This piece carries one motor of a racing quadcopter. Measure x outward from the frame's centre, y across.

The root is clamped in a 4.0 mm gap between two plates that are 20 mm wide and end at x = 50. M3 bolts pass at (38.5, 0) and (45.5, ±5.5). Inboard is a straight edge at x = 34.9, with two round teeth 3.0 mm across centred on it at y = ±5.5, blended into it at 1.2 mm radius. They line the piece up, and it must pull off them outward.

The motor's axis is at x = 100. Bases have M3 screws on 16 and 19 mm circles, or M2 on 12 and 16 mm; the shaft's end needs a 7 mm hole. A 17 mm wide speed controller lies on top. Thrust is 8.4 N upward. It flies outdoors and breaks in crashes, so it must be cheap to replace. We need 4,000 a year.

A spare that gets broken should be one flat piece from cheap sheet. I choose 4 mm phenolic laminate, drilled and routed with its fibres lengthwise; carbon would be stronger but dearer.

The width is 20 mm, matching the plates and carrying the controller. At the outer bolt row thrust gives 8.4 × 54.5 / ((20 − 6.4) × 4² / 6) = 12.6 MPa, which is low for the laminate. A crash is what will break it.

The root ends at x = 35, 0.1 mm from its neighbour. Two 3.2 mm half-round notches take the teeth with 0.1 mm of play all round, and their corners are rounded at 1.2 mm to suit the blends. Notches and bolt holes have a 0.3 mm lead-in.

The motor pad is 30 mm across. Four ovals at 45° take both M3 circles and leave 3.95 mm to the rim. Two crossed slots take the M2 circles, round an 8 mm shaft hole.

The model, in CadQuery:

```python
"""Arm."""

import cadquery as cq

ARM_T = 4.0  # the arms and the spacer, the toothed piece inboard of their roots, come from one sheet
LEAD_IN = 0.3  # chamfer on bolt holes and root notches, at the upper face
M3_HOLE = 3.2  # ISO 273, fine series
M3_SLOT = 3.1
M2_SLOT = 2.1
MOTOR_R = 100.0
ARM_W = 20.0
ROOT_R = 35.0
ROOT_PLAY = 0.1  # between the root and the spacer
TOOTH_D, TOOTH_BLEND = 3.0, 1.2  # two round teeth of the spacer enter notches in each root and line up its bolt holes
PAD_D = 30.0
PAD_BLEND = 2.0
INNER_BOLT_R, OUTER_BOLT_R, OUTER_BOLT_PITCH = 38.5, 45.5, 11.0
SHAFT_HOLE_D = 8.0
MOTOR_M3_CIRCLES = (16.0, 19.0)  # standard 16 x 19 M3 base of 2204 to 2206 motors
MOTOR_M2_CIRCLE = 16.0  # standard 12 x 16 M2 base of 1806 motors
SEAT_R = ROOT_R - ROOT_PLAY

ARM_BOLTS = [(INNER_BOLT_R, 0), (OUTER_BOLT_R, OUTER_BOLT_PITCH / 2), (OUTER_BOLT_R, -OUTER_BOLT_PITCH / 2)]
ROOT_TEETH = [(SEAT_R, across) for _, across in ARM_BOLTS[1:]]
NOTCH_D = TOOTH_D + 2 * ROOT_PLAY

inner, outer = MOTOR_M3_CIRCLES
motor = cq.Workplane("XY", origin=(MOTOR_R, 0, 0))

arm = (
    cq.Workplane("XY", origin=(ROOT_R, 0, 0))
    .box(MOTOR_R - ROOT_R, ARM_W, ARM_T, centered=(False, True, False))
    .union(motor.circle(PAD_D / 2).extrude(ARM_T))
    .edges("|Z")
    .edges(cq.selectors.BoxSelector((ROOT_R + 1, -ARM_W, 0), (MOTOR_R, ARM_W, ARM_T)))
    .fillet(PAD_BLEND)
)

notches = cq.Workplane("XY").pushPoints(ROOT_TEETH).circle(NOTCH_D / 2).extrude(ARM_T)
arm = (
    arm.cut(notches)
    .edges("|Z")
    .edges(cq.selectors.BoxSelector((ROOT_R - 0.5, 1 - ARM_W / 2, 0), (ROOT_R + 0.5, ARM_W / 2 - 1, ARM_T)))
    .fillet(TOOTH_BLEND)
)

m2_slot = motor.slot2D(MOTOR_M2_CIRCLE + M2_SLOT, M2_SLOT).extrude(ARM_T)
m2_cross_slot = motor.slot2D(MOTOR_M2_CIRCLE + M2_SLOT, M2_SLOT, 90).extrude(ARM_T)
m3_slots = (
    motor.polarArray((inner + outer) / 4, 45, 360, 4)
    .slot2D((outer - inner) / 2 + M3_SLOT, M3_SLOT)
    .extrude(ARM_T)
)
motor_holes = motor.circle(SHAFT_HOLE_D / 2).extrude(ARM_T).union(m2_slot).union(m2_cross_slot).union(m3_slots)

result = (
    arm.cut(motor_holes)
    .faces(">Z")
    .workplane(origin=(0, 0, 0))
    .pushPoints(ARM_BOLTS)
    .cskHole(M3_HOLE, M3_HOLE + 2 * LEAD_IN, 90)
    .pushPoints(ROOT_TEETH)
    .cskHole(NOTCH_D, NOTCH_D + 2 * LEAD_IN, 90)
)
```
